- Holds a stack of Go stones over the deck of a sorting robot and lets them out at the bottom, one at a time.
- Stones: 18.5 across, 5.3 thick, rounded at the rim, widest at half their thickness. At least 25 per filling, dropped in from the top by hand.
- Datum: the deck's top face. The lower end is set to 6.5 above it with a gauge.
- An arm slides the lowest stone out sideways; the next one must stay.
- A split clamp with a 25.2 bore grips it between 30 and 34.5 above the datum.
- The upper end may be no higher than 184 above the datum.
- Pupils must see the stones inside. Fingers touch both ends.
- Yearly need: 300.

Seeing the stones calls for a clear wall, and the clamp calls for 25 mm outside. Extruded acrylic tube of 25 x 2 mm gives both, with a 21 mm bore that leaves a stone 2.5 mm of play. It is sawn to length.

At 150 mm long, and standing 6.5 mm above the deck, it holds 156.5 / 5.3 = 29.5, so 29 whole stones, and ends 156.5 mm up, inside the limit.

The lower end does the separating. The second stone is widest at 5.3 + 2.65 = 7.95 mm, which must meet wall and not chamfer. I therefore keep the chamfers to 0.3 mm: the full bore starts at 6.8 mm, 1.15 mm below that point. Both ends are faced and polished, so fingers meet no saw edge.

The play has a price: an 18.5 mm stone can also stand on edge in a 21 mm bore. It then shows through the wall and has to be shaken flat.

CAD program (CadQuery, mm):

```python
"""Tube. z = 0 is its lower end, 6.5 above the deck's top face."""

import cadquery as cq

TUBE_D, TUBE_WALL, TUBE_L, TUBE_CHAMFER = 25.0, 2.0, 150.0, 0.3

result = (
    cq.Workplane("XY")
    .circle(TUBE_D / 2)
    .circle(TUBE_D / 2 - TUBE_WALL)
    .extrude(TUBE_L)
    .edges("%CIRCLE")
    .chamfer(TUBE_CHAMFER)
)
```
